This pin is the pivot between a lifting arm's upper link and the elbow carrier at its end. Along its axis, from the middle:

- The carrier's two side plates, 10 mm thick, have inner faces at ±52 mm and are reamed to 25.03 mm.
- The link's two needle bearings, 20 mm long, are centred at ±39.3 mm. They have no inner rings and roll directly on the pin.
- Each end of the pin carries up to 15 kN.
- The link swings about 100°, once a minute.
- The welded side plates must not be drawn together when the pin is secured, or the joint binds.
- It must come out for new bearings.
- 20 a year.

Needles that run on the pin itself need a hard, ground surface. Hardened shafting is sold that way at 25 mm, so the diameter stays untouched. Only the ends are worked: cut to length, faced, chamfered and tapped.

Strength follows from the short lever between a side plate's middle and its bearing's middle, 57 − 39.3 = 17.7 mm. 15 kN there bends the pin to about 173 MPa, which is modest for this steel.

The length is 126 mm, while the side plates measure 124 mm outside. An end washer therefore seats on the pin, 1 mm clear of the plate, and shims fill that gap. The screws can be pulled tight without squeezing the fork.

Each end has an M10 thread 19 mm deep. With one washer off, the pin can be driven out.

The part in build123d (millimetres):

```python
"""Carrier pin."""

from build123d import *

Z = Vector(0, 0, 1)
SIDES = (-1, 1)
PITCH = {4: 0.7, 5: 0.8, 6: 1, 8: 1.25, 10: 1.5, 12: 1.75, 16: 2}  # ISO 261 coarse
PIN_D = 25
PACK = (25.1, 35, 1)  # DIN 988 shims, chosen from 0 to 2 thick to suit the fork as welded
CARRIER_Y = 52
CARRIER_T = 10


def section(*points):
    """The half section of a turned piece, as (diameter, z); a third number chamfers that corner."""
    with BuildSketch(Plane.XZ) as sketch:
        Polygon(*[(point[0] / 2, point[1]) for point in points], align=None)
        for point in points:
            if len(point) > 2:
                chamfer(sketch.vertices().sort_by_distance((point[0] / 2, point[1], 0))[0], point[2])
    return sketch.sketch


def sink(points, way, *profile):
    """Holes of a turned profile, given as (diameter, depth)."""
    tool = Solid.revolve(section((0, 0), *profile).face(), 360, Axis.Z)
    with Locations(*[Plane(point, z_dir=way) for point in points]):
        add(tool, mode=Mode.SUBTRACT)


def tapped(points, way, d, depth, pitch=None):
    """Blind threads, drilled two pitches deeper."""
    pitch = pitch or PITCH[d]
    core, end = round(d - pitch, 2), depth + 2 * pitch
    sink(points, way, (d, 0), (d, depth), (core, depth), (core, end), (0, end + 0.3 * core))


d = PIN_D
half = CARRIER_Y + CARRIER_T + PACK[2]

with BuildPart() as part:
    revolve(section((0, -half), (d, -half, 1), (d, half, 1), (0, half)), Axis.Z)
    for side in SIDES:
        tapped([(0, 0, side * half)], -side * Z, 10, 19)

result = part.part
```
